Fixed to a servo's output shaft, this gear delivers 0.64 N m over ±60 degrees and also has to stop the shaft at ±70. Heights are from its lower tooth face: an eleven-tooth pinion of module 0.3, 20 degrees, shifted out by 0.35 module, covers -0.05 to 4.1 mm on an axis 5.55 mm away, and above it a wheel of 3.91 mm radius turns on the same axis. The shaft's ground neck is 3.025 mm across with a flat 1.3 mm from its axis; the lower bearing's inner ring, 3.8 mm outside, ends at -0.2, and the upper one's, 4 to 4.8 mm across, starts at 6.35 and must be held from below. Opposite the pinion, a fixed rib spans 22 degrees from 3.5 mm radius outward. 30,000 a year.

Only part of the rim ever meshes, so the gear is a sector of 26-tooth pitch and its ends serve as stops. They stand 81 degrees either side of the rib's middle, which gives 70 degrees of travel to the rib's edges.

The teeth carry 0.64 N m / 3.9 mm = 164 N, so the steel is case-hardened. Moulding from powder makes the teeth, stop faces and lug in one piece.

The neighbouring wheel sweeps close over the gear, so a full collar up to the upper bearing won't fit. A lug of 130 degrees on the side away from the pinion reaches up 2.45 mm and holds the inner ring. Underneath, a 0.1 mm hub leaves 0.1 mm of end play to the lower ring.

The bore is ground to 3.0 mm for a press of 0.025, which should carry about 1 N m even at its loosest. A D-shaped lip above it finds the shaft's flat, so the gear goes on one way only.

The part in CadQuery (millimetres):

```python
"""Output gear."""

import math
import cadquery as cq

LEAD_IN = 0.3
CLEAR = 0.2  # between what turns and the mouldings, and behind the motor
HUB_BORE_D, HUB_PRESS = 3, 0.025  # the output gear is pressed on the shaft's neck, both ground
KEY_FLAT, KEY_HIGH, KEY_PLAY = 1.3, 0.7, 0.02  # a D-shaped lip leads the gear onto the neck's flat, so that it fits one way only
LUG = (1.85, 2.5, 130)  # a lug on the gear, behind the fourth wheel's reach, clamps the upper inner ring to the shaft's shoulder
END_PLAY = 0.1
STOP_ANGLE, STOP_RIB_ANGLE, STOP_RIB_R = 70, 22, 3.5  # the output gear's end teeth meet a rib in the top case
UPPER_BEARING_Z = 17.35  # MR74
LOWER_BEARING_INNER, LOWER_BEARING_WIDE, LOWER_BEARING_Z = 3.8, 2.5, 8.3  # 692X
MODULE, WHEEL, WHEEL_Z, FACE, BACKLASH = 0.3, 26, 11, 3.9, 0.015
PRESSURE_ANGLE, SHIFT = 20, 0.35  # pinions are shifted out and wheels in, and the backlash comes off the wheels
NECK_D, HUB_Z = HUB_BORE_D + HUB_PRESS, LOWER_BEARING_Z + LOWER_BEARING_WIDE + END_PLAY


def polar(radius, degrees):
    return (radius * math.cos(math.radians(degrees)), radius * math.sin(math.radians(degrees)))


def level(z):
    return cq.Workplane("XY", origin=(0, 0, z))


def tip_radius(module, teeth, shift):
    return module * (teeth / 2 + 1 + shift)


def tooth_form(module, teeth, shift, backlash=0):
    """Root radius, and the radius and half angle of points up a flank. Each root is one arc that is tangent to both involute flanks."""
    angle = math.radians(PRESSURE_ANGLE)
    base = module * teeth / 2 * math.cos(angle)
    tip = tip_radius(module, teeth, shift)
    root = tip - 2.25 * module
    at_base = (math.pi / 2 + 2 * shift * math.tan(angle) - backlash / module) / teeth + math.tan(angle) - angle

    def flank(radius):
        """Half the tooth's angle and the flank's lean at that radius; inside the base circle the flank is radial."""
        lean = math.acos(min(base / radius, 1))
        return at_base - math.tan(lean) + lean, lean

    # The flank's foot lies where the root arc just reaches the root circle
    foot = root + module / 2
    for _ in range(12):
        half, lean = flank(foot)
        gap = math.pi / teeth - half
        foot += root - foot * (math.cos(gap) - math.sin(gap) * math.tan((math.pi / 2 - gap - lean) / 2))
    radii = [foot + (tip - foot) * share for share in (0, 0.1, 0.2, 0.35, 0.5, 0.75, 1)]
    return root, [(r, math.degrees(flank(r)[0])) for r in radii]


def sector(plane, inner, outer, angle):
    """Part of a ring, centred on +x."""
    return (
        plane.moveTo(*polar(inner, -angle / 2))
        .lineTo(*polar(outer, -angle / 2))
        .threePointArc((outer, 0), polar(outer, angle / 2))
        .lineTo(*polar(inner, angle / 2))
        .threePointArc((inner, 0), polar(inner, -angle / 2))
        .close()
    )


def stopped_wheel():
    """The wheel's outline: teeth from 90 to 270 degrees, and a recess between the two stop faces."""
    tip, pitch = tip_radius(MODULE, WHEEL, -SHIFT), 360 / WHEEL
    root, points = tooth_form(MODULE, WHEEL, -SHIFT, BACKLASH)
    stop, recess = STOP_ANGLE + STOP_RIB_ANGLE / 2, STOP_RIB_R - CLEAR
    gaps = WHEEL // 2

    outline = cq.Workplane("XY").moveTo(*polar(recess, stop)).lineTo(*polar(tip, stop))
    outline = outline.threePointArc(polar(tip, (stop + 90) / 2), polar(tip, 90 + points[-1][1]))
    for tooth in range(gaps):
        middle = 90 + tooth * pitch
        following = middle + pitch
        falling = [polar(r, middle + half) for r, half in reversed(points)]
        rising = [polar(r, following - half) for r, half in points]
        end = following + points[-1][1] if tooth < gaps - 1 else 360 - stop
        outline = (
            outline.spline(falling[1:], includeCurrent=True)
            .threePointArc(polar(root, middle + pitch / 2), rising[0])
            .spline(rising[1:], includeCurrent=True)
            .threePointArc(polar(tip, following), polar(tip, end))
        )
    return outline.lineTo(*polar(recess, -stop)).threePointArc((recess, 0), polar(recess, stop)).close()


stock = 0

hub_r, lip_r = LOWER_BEARING_INNER / 2, NECK_D / 2 + KEY_PLAY

gear = stopped_wheel().extrude(FACE)
gear = gear.union(level(0).circle(hub_r).extrude(HUB_Z - WHEEL_Z))
gear = gear.union(sector(level(FACE), *LUG).extrude(UPPER_BEARING_Z - WHEEL_Z - FACE))

# Bore, and over it the lip with its flat and lead-in
lip = level(FACE - KEY_HIGH)
gear = gear.cut(lip.circle(HUB_BORE_D / 2 - stock).extrude(-FACE))
gear = gear.cut(lip.circle(lip_r).extrude(KEY_HIGH))
flat = (
    lip.center(KEY_FLAT + KEY_PLAY + (LUG[0] - KEY_FLAT) / 2, 0)
    .rect(LUG[0] - KEY_FLAT, HUB_BORE_D)
    .extrude(KEY_HIGH)
)
gear = gear.union(flat)
gear = gear.cut(
    cq.Workplane(obj=cq.Solid.makeCone(lip_r, lip_r + LEAD_IN, LEAD_IN, pnt=cq.Vector(0, 0, FACE - LEAD_IN)))
)

result = gear
```
